- The phone of a smart trash can lies in a flat card carton. This part holds the carton's two top flaps together along their ridge.
- The flaps fall 8 degrees to either side and meet with a 1 mm gap. Each is about 75 mm wide.
- A window interrupts the ridge. Ahead of it and behind it, 86 mm of ridge remain, and each length needs closing.
- The window's edge and the carton's ends must stay free.
- Loads: the spring of the folded card, and at the front the plug of a small display, about 1 g, which rests on a pad on top.
- It must come off without special tools if the carton has to be opened. Two a year.

The flaps only want to spring apart, so the joint works in shear along their faces, and that is where tape is strong. Glue in a 1 mm gap between card edges would hold little and could not be opened again.

I use cloth tape, 0.5 mm thick and 48 mm wide. Laid centrally it gives 24 mm on each flap. At 86 mm length that is roughly 2,000 mm² of adhesive a side, far more than folded card can pull loose.

Each piece is cut to the 86 mm of ridge that it covers and ends flush with the window and the carton's end. It is pressed over the ridge by hand with a soft bend of 3 mm inside radius, not creased, since the slopes are only 8 degrees.

CAD program (CadQuery, mm):

```python
"""Ridge tape."""

import math
import cadquery as cq

TAPE = 0.5
TAPE_W = 48
CANOPY_L, CANOPY_W, CARTON_H, GABLE = 296, 150, 20, 8
RIDGE_Z = CARTON_H + CANOPY_W / 2 * math.tan(math.radians(GABLE))
WINDOW_L = 124
WINDOW_Y1 = -(CANOPY_L - WINDOW_L) / 2
RIDGE_TAPE_BEND = 3


def sin(angle):
    return math.sin(math.radians(angle))


def cos(angle):
    return math.cos(math.radians(angle))


def tan(angle):
    return math.tan(math.radians(angle))


def roof_z(x, over=0):
    """Height of the canopy's top, or of a layer that lies over it."""
    return RIDGE_Z - abs(x) * tan(GABLE) + over / cos(GABLE)


def ridge_section(width, over):
    half = width / 2 * cos(GABLE)
    return [(half, roof_z(half, over)), (0, roof_z(0, over)), (-half, roof_z(half, over))]


inside = TAPE_W / 2 * cos(GABLE) - TAPE * sin(GABLE)

tape = (
    cq.Workplane("XZ")
    .polyline(
        ridge_section(TAPE_W, TAPE)
        + [(-inside, roof_z(inside)), (0, roof_z(0)), (inside, roof_z(inside))]
    )
    .close()
    .extrude(WINDOW_Y1)
    # the fold: inside of the bend, then outside
    .edges(">>Z[-2]")
    .fillet(RIDGE_TAPE_BEND)
    .edges(">Z")
    .fillet(RIDGE_TAPE_BEND + TAPE)
)

result = tape
```
